Two of these, facing each other on an air gripper's jaws, hold round steel blanks of 95 to 105 mm by friction. The blank's axis lies level, across the jaw travel. 1,000 a year.

Sizes in mm from the inner end of the jaw's top face, x outward, z up:
- Jaw face 38 long and 17.7 wide, with M6 threads at x 7 and 31. A 10 mm sleeve stands 2.6 out of the face around each.
- That inner end is 45 from the gripper's centre when open and 27 when shut.
- Open, the largest blank needs 5 free on each side.
- Gripped, every blank needs 20 free to whatever lies under it.
- Worst push from the blank: 1,330 N outward, when one jaw meets it first.
- Room: up to z 120 and out to x 50.
- The screws must be reached with the gripper assembled.

A stiff, light arm is wanted, so I mill it from 7075-T6 as one profile 23 thick.

The gripping face stands at x 13. Open, that is 58 from the centre, or 5.5 clear of a 105 blank. The V is centred at z 81, which leaves 23 between the blank and the foot. Its mouth is 31 high, and blanks of this size rest on its two edges. They may leave marks. Flanks as steep as these would need a mouth of 71 to touch the largest blank, and so a taller finger. But a V 3 deep instead of 10, with the same mouth and root heights, would touch every blank on its flanks, 12.5 to 13.8 from the middle, and the finger would stay as tall as it is. Where marks matter, cut it so.

The shank is 18 deep behind a 15 high foot. An 11 mm bore runs down through it, so the outer screw can be reached from the tip; the inner one is open from above. At the shank's foot, with the bore taken off, the stress is 1,330 × 66 × 9.6 ÷ 9,970 = 85 MPa.

Two 10 mm seats in the sole, 3 deep, fit over the sleeves and take the side load off the screws. The back slopes off toward the tip.

The model, in CadQuery:

```python
"""Finger. Its origin is at the inner end of its sole."""

import cadquery as cq

EDGE = 0.3  # broken edges and hole mouths
CLEAR = {2: 2.4, 3: 3.4, 5: 5.5, 6: 6.6}  # clearance holes by thread
M6_CBORE, M6_CBORE_DEPTH = 11, 6.5
SEAT_D, SEAT_DEPTH = 10, 3  # H7 seats for centring sleeves
PAD_L = 38
FINGER_SCREW_X = (7, 31)  # from the inner end of the pad
FINGER_H, FINGER_T, FOOT_H, SHANK = 101, 23, 15, 18
TOOTH_X, TOOTH_Z, TIP_FLAT = 13, 61, 7
V_Z, V_DEPTH, V_ROOT, V_MOUTH = 81, 10, 9, 31
BACK_H, TIP_CHAMFER, FINGER_R = 82, 1, 2
FINGER_OUTLINE = [
    (0, 0), (0, FOOT_H), (PAD_L - SHANK, FOOT_H), (PAD_L - SHANK, TOOTH_Z),
    (TOOTH_X + TIP_CHAMFER, TOOTH_Z), (TOOTH_X, TOOTH_Z + TIP_CHAMFER), (TOOTH_X, V_Z - V_MOUTH / 2),
    (TOOTH_X + V_DEPTH, V_Z - V_ROOT / 2), (TOOTH_X + V_DEPTH, V_Z + V_ROOT / 2), (TOOTH_X, V_Z + V_MOUTH / 2),
    (TOOTH_X, FINGER_H - TIP_CHAMFER), (TOOTH_X + TIP_CHAMFER, FINGER_H), (TOOTH_X + TIP_FLAT, FINGER_H),
    (PAD_L, BACK_H), (PAD_L, 0),
]
FINGER_ROOTS = (2, 3, 7, 8)  # the inside corners of that outline

roots = [FINGER_OUTLINE[k] for k in FINGER_ROOTS]
finger = (
    cq.Workplane("XZ", origin=(0, FINGER_T / 2, 0))
    .polyline(FINGER_OUTLINE)
    .close()
    .extrude(FINGER_T)
    .edges("|Y")
    .filter(lambda e: (round(e.Center().x, 3), round(e.Center().z, 3)) in roots)
    .fillet(FINGER_R)
    .faces("|Y")
    .edges()
    .chamfer(EDGE)
)

inner, outer = FINGER_SCREW_X
floor = FOOT_H - M6_CBORE_DEPTH
finger = (
    finger.copyWorkplane(cq.Workplane("XY", origin=(0, 0, FOOT_H)))
    .pushPoints([(inner, 0)])
    .cboreHole(CLEAR[6], M6_CBORE, M6_CBORE_DEPTH, FOOT_H)
    .copyWorkplane(cq.Workplane("XY", origin=(0, 0, FINGER_H)))
    .pushPoints([(outer, 0)])
    .cboreHole(CLEAR[6], M6_CBORE, FINGER_H - floor, FINGER_H)
    .copyWorkplane(cq.Workplane("XY"))
    .pushPoints([(x, 0) for x in FINGER_SCREW_X])
    .circle(SEAT_D / 2)
    .cutBlind(SEAT_DEPTH)
    .faces("<Z")
    .edges("%CIRCLE")
    .chamfer(EDGE)
)

result = finger
```
